We need a threaded end for the body tube of a pool cleaner, to carry its hose swivel. The body is two ASA halves, cemented together round this part.

Take the tube's end face as zero, positive outward; the face is dished, from 0.2 mm in at 45 mm across to 0.8 mm in at the bore. Inward, the body gives a bore of 38.4 mm, 11 mm deep. A rib 3 mm wide at its root and 2.4 mm at its crest stands in it between 4 and 7 mm deep, 36 mm across inside, broken at two opposite places by gaps 6.2 mm wide. Midway between these, at the tube's back, a hollow in the body cuts away about 110° of the rib, and leaves the bore only 3.5 mm deep there. Outward, a collar with an inner flange 39.2 mm in bore and 3.3 mm thick must be clamped by the swivel's nut, starting 3 mm out. The nut has a moulded right-hand thread, pitch 4 mm, three turns, for 37 mm outside diameter at 24 mm out; it widens inward by 0.8° a side. The swivel's tail begins 25 mm out, with a 27 mm bore.

The hose can pull 50 N in any direction, 102 mm out. Chlorinated water flows through. Make 30,000 a year.

A thread split by the body's seam would step at the joint, so the thread sits on a ring of its own. It is ASA, like the body, and cements to it.

Its foot fills the 11 mm seat with 0.06 mm for cement, and spans the hollow at the back, where only 2.7 mm of the bore, between the dished face and the hollow, is cemented. A groove takes the body's rib against pull, and two 5.8 mm keys fill the gaps in the rib against the nut's torque. A shoulder 49.4 mm across covers the tube's end and gives the collar's flange a face to be clamped on, 3 mm out.

The thread is 37 mm at its outer end and 37.4 mm at its inner, tapered like the nut's, pitch 4 mm and 0.85 mm deep, coarse enough to mould and to start by hand. The part ends 24 mm out, 1 mm short of the swivel's tail. The bore is 30 mm, wider than the 27 mm that follows, and opens inward to meet the tube.

A 50 N side pull bends it above the shoulder with about 5,000 N·mm, or roughly 2 MPa.

CAD program (FreeCAD, mm):

```python
"""Neck.

z, or s, runs outward along the tube's axis; the tube's end face, the brief's zero, is at z = 315.
The tube's front is toward +y.
"""

import FreeCAD as App
import Part
from FreeCAD import Vector
from math import cos, radians, tan

BODY_END = 315
CEMENT = 0.06                       # the gap that the solvent cement fills
COLLAR_FLANGE_R = 19.6
SHOULDER_R, SHOULDER_TOP = 24.7, 318
NECK_BORE_R, NECK_MOUTH_R, NECK_SEAT_R = 15, 17.8, 19.2
NECK_BOTTOM, NECK_TOP = 304, 339
NECK_GROOVE, NECK_GROOVE_R, NECK_KEY = (308, 311), 18, 6      # a rib of the body lies in it, between two keys
THREAD_D, THREAD_PITCH, THREAD_DEEP = 37, 4, 0.85     # a coarse moulded thread
THREAD_START = 325
THREAD_TURNS = 3
THREAD_CREST, THREAD_BASE, THREAD_TAPER = 1, 2.6, 0.8


def slope(angle):
    return tan(radians(angle))


def outline(corners):
    """A closed wire in the XZ plane through corners (r, z), rounded where they have a radius."""
    points, count = [Vector(c[0], 0, c[1]) for c in corners], len(corners)
    edges, ends = [], []
    for k, point in enumerate(points):
        before = (point - points[k - 1]).normalize()
        after = (points[(k + 1) % count] - point).normalize()
        radius = corners[k][2] if len(corners[k]) > 2 else 0
        turn = before.getAngle(after)
        back = radius * tan(turn / 2)
        ends.append((point - before * back, point + after * back))
        if k:
            edges.append(Part.LineSegment(ends[k - 1][1], ends[k][0]).toShape())
        if radius:
            middle = point + (after - before).normalize() * (radius / cos(turn / 2) - radius)
            edges.append(Part.Arc(ends[k][0], middle, ends[k][1]).toShape())
    edges.append(Part.LineSegment(ends[-1][1], ends[0][0]).toShape())
    return Part.Wire(edges)


def turned(corners):
    """A solid of revolution about z through corners (r, z)."""
    return Part.Face(outline(corners)).revolve(Vector(0, 0, 0), Vector(0, 0, 1), 360)


def tapered(r, s):
    """The point at s of the thread's cone that has the radius r at the neck's top."""
    return r + (NECK_TOP - s) * slope(THREAD_TAPER), s


def thread_ridge(root, crest, start):
    """A right-handed ridge about z, from the radius of its root to that of its crest; its ends lie at the front."""
    sunk = root + (root - crest) * 0.4
    foot = THREAD_BASE / 2 + (THREAD_BASE - THREAD_CREST) / 2 * 0.4
    # makeHelix only widens along its way, so the ridge runs from its top down
    top = start + THREAD_PITCH * THREAD_TURNS
    corners = [tapered(sunk, top - foot), tapered(crest, top - THREAD_CREST / 2),
               tapered(crest - 0.03, top + THREAD_CREST / 2), tapered(sunk, top + foot)]
    # The pitch is measured along the cone's side, which is a little longer than its height
    side = THREAD_PITCH * THREAD_TURNS / cos(radians(THREAD_TAPER))
    helix = Part.makeHelix(THREAD_PITCH, side, tapered(root, top)[0], THREAD_TAPER)
    helix.rotate(Vector(0, 0, 0), Vector(1, 0, 0), 180)
    helix.translate(Vector(0, 0, top))
    ridge = helix.makePipeShell([outline(corners)], True, True)
    past_front = 360 * (side / THREAD_PITCH - THREAD_TURNS)
    return ridge.rotated(Vector(0, 0, 0), Vector(0, 0, 1), 90 + past_front)


# Its foot is cemented into the body, which holds it by a rib and two keys
core, end, (low, high) = THREAD_D / 2 - THREAD_DEEP, BODY_END, NECK_GROOVE
seat, groove = NECK_SEAT_R - CEMENT, NECK_GROOVE_R - CEMENT
neck = turned([(NECK_MOUTH_R, NECK_BOTTOM + 0.35), (seat, NECK_BOTTOM + 0.4), (seat, low - 0.05), (groove, low + 0.25),
               (groove, high - 0.25), (seat, high + 0.05), (seat, end - 0.75),
               (SHOULDER_R, end + 0.25), (SHOULDER_R, SHOULDER_TOP - 0.3), (COLLAR_FLANGE_R, SHOULDER_TOP),
               (*tapered(core, SHOULDER_TOP + 0.05), 0.8), tapered(core, NECK_TOP - 0.6), (core - 0.6, NECK_TOP),
               (NECK_BORE_R, NECK_TOP), (NECK_BORE_R + 0.4, end - 4)])

keys = Part.makeBox(2 * SHOULDER_R, NECK_KEY - 0.2, high - low + 0.6,
                    Vector(-SHOULDER_R, -NECK_KEY / 2 + 0.1, low - 0.3))
ring = Part.makeCylinder(seat, high - low + 2, Vector(0, 0, low - 1))
ring = ring.cut(Part.makeCylinder(groove - 0.3, high - low + 2, Vector(0, 0, low - 1)))
neck = neck.fuse(keys.common(ring)).removeSplitter()

neck = neck.fuse(thread_ridge(core, THREAD_D / 2, THREAD_START)).removeSplitter()

result = neck
Part.show(result)
```
